The robot's face lights up through a blue window, and this part is that window. It must scatter the light of two 5 mm lamps at x = ±19, z = 161, whose tips stand at y = −10.

Datum: floor z = 0, body seam y = 0, face toward −y. The opening in the head is symmetric, with corners at (0, 145), (±36.9, 151.2), (±38.2, 167.4), (±26.5, 173.6) and (0, 178.2). The window continues the head's surface, which lies at y = −38 in the middle and about −28 at the opening's ends. Behind it the motor reaches y = −28.

The head offers two 2 mm pegs on each side, at x = ±41.6, z = 159 ± 3.5. They rise from seats at y = −20 and are headed over afterwards. A child's thumb pushes inward with 50 N. We need 200,000 a year.

Tinted polycarbonate is clear and tough enough for a thumb, and injection moulding gives the curved face and a faceted back in one shot. The back is covered with small pyramids 0.9 mm high on a 2.5 mm grid, which break up the two lamp spots. That leaves roughly 1.35 mm of wall in the hollows and 2.25 at the peaks, well clear of the motor.

The edge follows the opening with a 0.1 mm gap and 0.6° of draft. At each end a side wall runs back to an ear, 13 mm wide and 1.8 thick, with two 2.2 mm holes for the pegs. A thumb at one end can put nearly all 50 N on one ear, 4.7 mm from the opening's edge: 235 N·mm on a 7 mm³ section, or about 33 MPa, which polycarbonate bears. The ears lie behind the head's wall, so nothing of the fixing shows.

CAD program (CadQuery, mm):

```python
"""Visor."""

import math
import cadquery as cq

GAP = 0.1
DRAFT = 0.6
HEAD_Z, EAR_X = 157, 52.5
HEAD = [(0, 35.4, 38, 2), (13, 34.6, 37.1, 2), (26, 32, 34.2, 2), (39, 26.8, 28.2, 2), (EAR_X, 17.8, 18, 2)]
VISOR = [(0, 145, 60), (36.9, 151.2, 1), (38.2, 167.4, 1), (26.5, 173.6, 3), (0, 178.2, 100)]
VISOR_PEGS = (41.6, 159, -20)  # x, z and the seat's y
PEG_D = 2
PEG_PITCH = 7
LENS_EAR_W, LENS_EAR_T = 13, 1.8  # two pegs in each ear bear a thumb on the lens
LENS_WALL, FACET_PITCH, FACET_H = 1.2, 5, 0.9


def symmetric(half):
    return half + [(-x, z, r) for x, z, r in reversed(half) if x]


def xz(y):
    """The workplane at y, facing the front."""
    return cq.Workplane("XZ", origin=(0, y, 0))


def outline(plane, corners, inset=0):
    """Lines and arcs round anticlockwise corners (x, y, radius), drawn inset further in."""
    points, bends = [cq.Vector(x, y, 0) for x, y, _ in corners], []
    for k, (p, (_, _, r)) in enumerate(zip(points, corners)):
        a, b = (p - points[k - 1]).normalized(), (points[(k + 1) % len(points)] - p).normalized()
        turn = math.atan2(a.cross(b).z, a.dot(b))
        inward = cq.Vector(-a.y - b.y, a.x + b.x, 0).normalized()
        r = r - inset
        p = p + inward * (inset / math.cos(turn / 2))
        leg = r * math.tan(turn / 2)
        bends.append((p - a * leg, p + inward * (r / math.cos(turn / 2) - r), p + b * leg))
    drawn = plane.moveTo(bends[-1][2].x, bends[-1][2].y)
    for start, middle, end in bends:
        drawn = drawn.lineTo(start.x, start.y).threePointArc((middle.x, middle.y), (end.x, end.y))
    return drawn.close()


def between(rows, s):
    """The row at s, on curves that pass through the rows without overshooting them."""
    s = min(max(s, rows[0][0]), rows[-1][0])
    k = max(i for i in range(len(rows) - 1) if rows[i][0] <= s)
    h, out = rows[k + 1][0] - rows[k][0], []
    t = (s - rows[k][0]) / h
    for c in range(1, len(rows[0])):
        rates = [(b[c] - a[c]) / (b[0] - a[0]) for a, b in zip(rows, rows[1:])]
        slopes = [rates[0], *((p + q) / 2 * min(1, 4 * min(p / q, q / p)) if p * q > 0 else 0 for p, q in zip(rates, rates[1:])), rates[-1]]
        out.append((1 + 2 * t) * (1 - t) ** 2 * rows[k][c] + t * (1 - t) ** 2 * h * slopes[k] + t * t * (3 - 2 * t) * rows[k + 1][c]
                   + t * t * (t - 1) * h * slopes[k + 1])
    return out


def inside(rows, s, wall):
    """Half width, depth and fullness at s, one wall under the surface."""
    near = [(between(rows, s + wall * math.sin(k * math.pi / 24)), wall * math.cos(k * math.pi / 24)) for k in range(-11, 12)]
    return min(r[0] - less for r, less in near), min(r[1] - less for r, less in near), between(rows, s)[2]


def mirrored(rows):
    return [(-s, *rest) for s, *rest in reversed(rows[1:])] + rows


def arch(s, half, depth, n, past, tilt):
    """One section: a superellipse that leans in and tilts for draft, and starts past the parting."""
    lean = (depth + past) * math.tan(math.radians(1.5)) * (n > 2)
    rays = [math.pi * k / 14 for k in range(15)]
    unit = [(math.cos(t) / r, math.sin(t) / r) for t in rays for r in [(abs(math.cos(t)) ** n + abs(math.sin(t)) ** n) ** (1 / n)]]
    points = [cq.Vector(s - tilt * rise, -rise, HEAD_Z + (half - lean * v) * u) for u, v in unit for rise in [(depth + past) * v - past]]
    ends = [cq.Vector(-tilt * rise, -rise, -lean) * (math.pi / 14) for rise in (depth + past, -depth - past)]
    return cq.Wire.assembleEdges([
        cq.Edge.makeSpline(points, tangents=ends, parameters=list(range(15)), scale=False),
        cq.Edge.makeLine(points[-1], points[0]),
    ])


def evenly(points, steps):
    """Those of the points that lie at even steps: a loft through uneven sections bulges."""
    run = [0]
    for a, b in zip(points, points[1:]):
        run.append(run[-1] + math.hypot(*(p - q for p, q in zip(a[:3], b[:3]))))
    return [min(zip(run, points), key=lambda p: abs(p[0] - run[-1] * k / steps))[1] for k in range(steps + 1)]


def hull(rows, steps):
    """The front half of a smooth body along x."""
    first, last = rows[0][0], rows[-1][0]
    fine = [(s, *between(rows, s)) for k in range(201) for s in [first + (last - first) * k / 200]]
    tilt = lambda s: math.tan(math.radians(0.7)) * (2 * s - first - last) / (last - first)
    return cq.Solid.makeLoft([arch(*row, 0.5, tilt(row[0])) for row in evenly(fine, steps)])


def facets(rows, corners):
    """What lies behind a lens, faced with small pyramids."""
    pitch = FACET_PITCH / 2
    low, high = min(z for _, z, _ in corners) - 0.6, max(z for _, z, _ in corners) + 0.6
    across, up = math.ceil((max(x for x, _, _ in corners) + 0.6) / pitch), math.ceil((high - low) / pitch)

    def point(i, j):
        x, z = i * pitch, (low + high) / 2 + (j - up / 2) * pitch
        half, depth, n = inside(rows, x, LENS_WALL)
        return cq.Vector(x, -depth * (1 - abs((z - HEAD_Z) / half) ** n) ** (1 / n) + FACET_H * ((i + j) % 2) + 0.15, z)

    faces = []
    for i in range(-across, across):
        for j in range(up):
            a, b, c, d = point(i, j), point(i + 1, j), point(i + 1, j + 1), point(i, j + 1)
            faces += [(a, b, c), (a, c, d)] if (i + j) % 2 == 0 else [(a, b, d), (b, c, d)]
    sides = [[point(i, j) for i in range(-across, across + 1)] for j in (0, up)] + [[point(i, j) for j in range(up + 1)] for i in (-across, across)]
    flat = lambda p: cq.Vector(p.x, 0, p.z)
    faces += [(*edge, flat(edge[-1]), flat(edge[0])) for edge in sides]
    faces.append([flat(p) for p in (sides[0][0], sides[0][-1], sides[1][-1], sides[1][0])])
    shell = cq.Shell.makeShell([cq.Face.makeFromWires(cq.Wire.makePolygon(face, close=True)) for face in faces])
    return cq.Workplane(obj=cq.Solid.makeSolid(shell).fix())


rows = mirrored(HEAD)
body = hull(rows, 16)

x, z, y = VISOR_PEGS
edge = min(corner[0] for corner in VISOR if corner[0] > x - 6)

plug = outline(xz(-17), symmetric(VISOR), GAP / 2).extrude(28, taper=DRAFT)

thumb_w = 45 - (edge - LENS_EAR_T)
thumb_l = 40 + y + LENS_EAR_T
spread = 2 * thumb_l * math.tan(math.radians(DRAFT))
thumbs = (
    xz(y + LENS_EAR_T)
    .center(45 - thumb_w / 2, z)
    .rect(thumb_w, LENS_EAR_W)
    .workplane(offset=thumb_l)
    .rect(thumb_w + spread, LENS_EAR_W + spread)
    .loft(ruled=True)
    .mirror("YZ", union=True)
)
ears = (
    xz(y + LENS_EAR_T)
    .pushPoints([(way * (edge - 1 + x + 2.6) / 2, z) for way in (1, -1)])
    .rect(x + 2.6 - (edge - 1), LENS_EAR_W)
    .extrude(LENS_EAR_T)
)
pegs = (
    xz(y + 3)
    .rarray(2 * x, PEG_PITCH, 2, 2)
    .circle((PEG_D + 0.2) / 2)
    .extrude(4)
    .translate((0, 0, z))
)

result = plug.cut(facets(rows, VISOR).cut(thumbs)).intersect(cq.Workplane(obj=body)).union(ears).cut(pegs)
```
